- Closes the electronics tray of a tracked robot against rain and mud; it's the floor of the payload bay. 300 a year.
- Datum: middle of the tray's front edge, x to the rear, y sideways, heights from the tray's rim.
- Tray rim: 275 long, 240 wide. A foam gasket lies on it, 1.5 thick, to be squeezed to 1.
- Eight M3 threads in bosses that stand 1 above the rim: x 17, 138 and 259 at y ±114.5; x 5.5 and 269.5 at y 0.
- Hull walls rise along the front edge and both sides, flush with the rim's outline. The cover is lowered between them.
- A radio hangs over part of the cover, its underside 5 above the rim. Screw heads must pass under it too.
- The radio's cable, 3.5 thick, comes through at x 140, y 48 in a PG7 gland (thread 12.5).
- No load beyond gasket and cable.

The cover only has to press a gasket and keep water out, in a gap of 5 mm. I cut it from 1 mm 5052 sheet by laser: a flat piece with nine holes needs no tool, and 5052 stands up to wet weather.

The bosses stop the cover 1 mm above the rim, so the foam is squeezed by a third however hard the screws are turned. The cover's top then lies 2 mm up. A button head of about 1.7 mm still passes under the radio.

The outline is 274.5 x 239, which leaves 0.5 mm to the front wall and to each side wall, so it drops in without scraping. Corners have a radius of 2. The eight screw holes are 3.4, enough play for M3 over this length. The gland's hole is 12.7 for its 12.5 thread; the gland seals on the flat sheet with its own ring, and a locknut holds it from below.

The part in CadQuery (millimetres):

```python
"""Tray cover. The tray's front edge lies at x = 205 here, and z = 0 is the cover's underside, 1 above the rim."""

import cadquery as cq

CLEAR = {2: 2.4, 2.5: 2.9, 3: 3.4, 4: 4.5, 5: 5.5, 8: 8.4}  # ISO 273
HULL_Y = 120
HULL_X = 205
TRAY_X = 480
COVER_T = 1
TRAY_BOSS_X = (222, 343, 464)
COVER_SCREWS = [(x, s * 114.5) for x in TRAY_BOSS_X for s in (-1, 1)] + [(HULL_X + 5.5, 0), (TRAY_X - 5.5, 0)]
RADIO_LEAD = (345, 48)
CABLE_GLAND_HOLE = 12.7

cover = (
    cq.Workplane("XY")
    .center((HULL_X + 0.5 + TRAY_X) / 2, 0)
    .rect(TRAY_X - HULL_X - 0.5, 2 * HULL_Y - 1)
    .extrude(COVER_T)
    .edges("|Z")
    .fillet(2)
)
screw_holes = cq.Workplane("XY").pushPoints(COVER_SCREWS).circle(CLEAR[3] / 2).extrude(COVER_T)
lead_hole = cq.Workplane("XY").pushPoints([RADIO_LEAD]).circle(CABLE_GLAND_HOLE / 2).extrude(COVER_T)

result = cover.cut(screw_holes).cut(lead_hole)
```
